- Brings up to 30 kV to as many as six spinning needles, and holds them straight.
- Datum: the needles' common axis plane, and the front face of the plastic comb that carries them.
- Comb: 104 mm long and 12 mm thick, from 14 mm below the axis to 10 mm above. On its centreline, 10 mm below the axis, is a 4.5 mm hole.
- Needles: steel tubes of various gauges, usually 0.8 mm, at a 16 mm pitch. The tips stand 37 mm ahead of the comb.
- Each plastic hub has a 4.5 mm nose that ends at the comb's front face and should stop there.
- Supply: a 4 mm sprung plug, 11 mm long, from below.
- A needle must stay put against 20 N.
- Solvent splashes, 45 °C. 100 a year.

The needles differ in gauge, so a close hole for each won't do. Each passes through a 5 mm eye, and an M4 screw from below presses it against the eye's roof. The roof sets the height and makes the contact. With 60 N from the screw and a friction of 0.2 on both sides, a needle holds 24 N.

The eye lies 2.1 mm below the needle's axis. So the hub's nose meets solid metal above the eye and stops, though it is narrower than the eye.

The bar is 6061, 8 mm thick and 19 mm high, milled in three set-ups. It leaves 29 mm of needle free in front. It is tumbled to dull the edges, which would glow at 30 kV, then anodised black with its holes masked, because the coating insulates.

Ears at both ends reach round the comb with 0.1 mm play, and one M4 thread on the centreline holds the bar. The plug's socket is 12 mm deep, midway between two needles. A 1.5 mm groove runs along the top.

The model, in CadQuery:

```python
"""Electrode. The needles point along -x with their axes at z = 35, and the comb's front face is x = -6."""

import cadquery as cq

BOTH = (-1, 1)
HV_SOCKET = 4
NEEDLE_Z = 35
NEEDLE_D = 0.8
COMB_L = 104
COMB_T = 12
COMB_PITCH = 16
NOTCHES = 6
ELECTRODE_T, ELECTRODE_Z, EAR_T, EAR_L, EAR_Z, ELECTRODE_SCREW_Z = 8, (19, 38), 3, 14, (25, 35), 25
SOCKET_Y, SOCKET_DEEP = 32, 12
ELECTRODE_GROOVE = 1.5
EYE_D = 5
EYE_Z = NEEDLE_Z + (NEEDLE_D - EYE_D) / 2
NOTCH_Y = [(k - (NOTCHES - 1) / 2) * COMB_PITCH for k in range(NOTCHES)]

face, half = -COMB_T / 2, COMB_L / 2 + 0.1
middle = face - ELECTRODE_T / 2
length = 2 * (half + EAR_T)

front = cq.Workplane("YZ", origin=(face, 0, 0))
below = cq.Workplane("XY", origin=(middle, 0, ELECTRODE_Z[0]))

bar = below.box(ELECTRODE_T, length, ELECTRODE_Z[1] - ELECTRODE_Z[0], centered=(True, True, False))
for b in BOTH:
    ear = front.center(b * (half + EAR_T / 2), sum(EAR_Z) / 2).rect(EAR_T, EAR_Z[1] - EAR_Z[0]).extrude(EAR_L)
    bar = bar.union(ear)
bar = bar.cut(
    cq.Workplane("XY", origin=(middle, 0, ELECTRODE_Z[1]))
    .rect(ELECTRODE_GROOVE, length)
    .extrude(-ELECTRODE_GROOVE)
)

# A screw from below clamps each needle's steel tube against the roof of its eye, which aims and charges it, whatever its gauge and hub
bar = bar.cut(front.pushPoints([(y, EYE_Z) for y in NOTCH_Y]).circle(EYE_D / 2).extrude(-ELECTRODE_T))
bar = bar.cut(below.pushPoints([(0, y) for y in NOTCH_Y]).circle(4 / 2).extrude(EYE_Z - ELECTRODE_Z[0]))
bar = bar.cut(front.pushPoints([(0, ELECTRODE_SCREW_Z)]).circle(4 / 2).extrude(-ELECTRODE_T))
bar = bar.cut(below.pushPoints([(0, SOCKET_Y)]).circle(HV_SOCKET / 2).extrude(SOCKET_DEEP))

result = bar
```
